- Threaded anchor under a conveyor's frame, for its feet and its castors.
- Frame: 50 x 50 x 2.5 mm steel box section. Four of these parts close the open lower ends of the legs; four sit under closed horizontal rails.
- Feet: M16 stems that are screwed up through the part into the leg to set the height.
- Castors: M16 stems, 19 mm long, screwed home. Behind them is the rail's closed wall.
- Load: the conveyor and its cartons weigh 240 kg. On an uneven floor two points may carry it all, 1.2 kN each, with side knocks when it is rolled.
- The frame is welded and painted.
- Eight in each conveyor, 1,200 a year.

A 2.5 mm tube wall can't hold an M16 thread, so each point gets a thick plate that is welded on. S235 welds to the frame without trouble.

The castor sets the thickness. Its stem is 19 mm long and must seat before its tip reaches the rail's wall, so the plate is 20 mm. That also gives about 1.2 diameters of thread, ample for 1.2 kN and for sideways knocks.

The outline is 48 mm square with 4 mm corners. It covers the leg's open end and leaves a 1 mm step all round for the fillet weld. On a rail the same plate stays inside the tube's width, so one part serves both places.

It is plasma-cut from plate. The thread is tapped right through before welding, while both faces are free: under a rail the closed wall would stop the tap, and the castor's stem needs full thread for all its 19 mm. The weld runs 16 mm from the thread, far enough in so thick a plate to leave it sound. An M16 screw, turned in no deeper than 19 mm, keeps out spatter and paint. A through thread also lets the foot's stem rise into the leg.

CAD program (build123d, mm):

```python
"""Nut plate."""

import math
from typing import NamedTuple
from build123d import *

PITCH = {3: 0.5, 4: 0.7, 5: 0.8, 6: 1, 8: 1.25, 10: 1.5, 12: 1.75, 16: 2, 20: 2.5}
TAP_DRILL = {3: 2.5, 4: 3.3, 5: 4.2, 6: 5, 8: 6.8, 10: 8.5, 12: 10.2, 16: 14, 20: 17.5}
CLEARANCE = {3: 3.4, 4: 4.5, 5: 5.5, 6: 6.6, 8: 9, 10: 11, 12: 13.5, 16: 17.5, 20: 22}
SUNK_HEAD = 2.24  # of the thread's diameter
POINT = math.tan(math.radians(20))
LEAD_IN = 1
UP = (0, 0, 1)


def outline(corners, z=0, facing=1):
    """A flat face through corners (x, y) or (x, y, radius), at height z, looking up or down."""
    edges, ends = [], []
    for k, corner in enumerate(corners):
        before, here, after = (Vector(c[0], c[1], z) for c in (corners[k - 1], corner, corners[(k + 1) % len(corners)]))
        if len(corner) == 2:
            ends.append((here, None, here))
            continue
        a, b = (before - here).normalized(), (after - here).normalized()
        half = math.acos(a.dot(b)) / 2
        reach = corner[2] / math.tan(half)
        ends.append((here + a * reach, here + (a + b).normalized() * corner[2] * (1 / math.sin(half) - 1), here + b * reach))
    for (start, middle, end), following in zip(ends, ends[1:] + ends[:1]):
        if middle is not None:
            edges.append(Edge.make_three_point_arc(start, middle, end))
        if (following[0] - end).length > 1e-6:
            edges.append(Edge.make_line(end, following[0]))
    face = Face(Wire(edges))
    return face if face.normal_at().Z * facing > 0 else -face


def oblong(x0, x1, y0, y1, r=0):
    return [(x, y, r) if r else (x, y) for x, y in ((x0, y0), (x1, y0), (x1, y1), (x0, y1))]


def half_section(corners):
    """Corners (r, z) as a face to revolve about Z."""
    return Plane.XZ * outline(corners)


class Cut(NamedTuple):
    """Like features, cut from the points "at" against the direction "out"."""
    kind: str  # drill, tap, ream, bore (a seat with a lead-in) or face
    at: list
    out: tuple
    d: float
    depth: float
    blind: bool = False
    seat: tuple = ()  # counterbore (diameter, depth) or countersink (diameter,)
    core: float = 0  # the hole or the air that is there before
    lead: float = LEAD_IN
    point: float = POINT

    @property
    def drilled(self):
        """Diameter and depth of the drill that goes first."""
        if self.kind == "tap":
            return TAP_DRILL[self.d], self.depth + 2.5 * PITCH[self.d] * self.blind
        if self.kind == "ream":
            return round(self.d - 0.25, 2), self.depth + 0.5 * self.blind
        return self.d, self.depth

    def places(self, lift=0):
        """Where the head of each screw bears, or a place so far above it."""
        sunk = self.seat[1] if len(self.seat) == 2 else 0
        return [Location(Plane(point, z_dir=self.out)) * Pos(0, 0, lift - sunk) for point in self.at]

    def tool(self):
        r, (pilot, deep) = self.d / 2, self.drilled
        mouth = [(r, 0)]
        if self.kind == "bore":
            mouth = [(r + self.lead, 0), (r, -self.lead)]
        if len(self.seat) == 1:
            mouth = [(self.seat[0] / 2, 0), (r, r - self.seat[0] / 2)]
        if len(self.seat) == 2:
            mouth = [(self.seat[0] / 2, 0), (self.seat[0] / 2, -self.seat[1]), (r, -self.seat[1])]
        floor = [(pilot / 2, -self.depth), (pilot / 2, -deep)] if deep > self.depth else []
        tip = deep + self.point * pilot / 2 * self.blind
        return Solid.revolve(half_section([(0, 0), *mouth, (r, -self.depth), *floor, (0, -tip)]), 360, Axis.Z)


class Flat(NamedTuple):
    """An oblong pad, milled down by depth: "at" is its middle after the cut, its length lies along "along"."""
    at: tuple
    out: tuple
    along: tuple
    length: float
    width: float
    depth: float
    r: float = 0  # of the corners, where the cutter can't run out


def tapped(at, out, d, depth, blind=True):
    return Cut("tap", at, out, d, depth, blind)


def clear(at, out, bolt, depth, seat=()):
    return Cut("drill", at, out, CLEARANCE[bolt], depth, seat=seat)


def sunk(at, out, bolt, depth):
    return clear(at, out, bolt, depth, (round(SUNK_HEAD * bolt, 2),))


def machine(*features):
    """Takes the features out of the piece that is being built."""
    for f in features:
        if isinstance(f, Flat):
            extrude(Plane(f.at, f.along, f.out) * outline(oblong(-f.length / 2, f.length / 2, -f.width / 2, f.width / 2, f.r)), f.depth, mode=Mode.SUBTRACT)
        else:
            with Locations(*[Location(Plane(point, z_dir=f.out)) for point in f.at]):
                add(f.tool(), mode=Mode.SUBTRACT)


def plate(corners, thick, *features, windows=()):
    """A flat piece on z = 0, with its windows and holes."""
    with BuildPart() as piece:
        extrude(outline(corners), thick)
        for window in windows:
            extrude(outline(window), thick, mode=Mode.SUBTRACT)
        machine(*features)
    return piece.part


NUT_PLATE_T = 20
NUT_PLATE = oblong(-24, 24, -24, 24, 4)
NUT_PLATE_THREAD = tapped([(0, 0, NUT_PLATE_T)], UP, 16, NUT_PLATE_T, False)

result = plate(NUT_PLATE, NUT_PLATE_T, NUT_PLATE_THREAD)
```
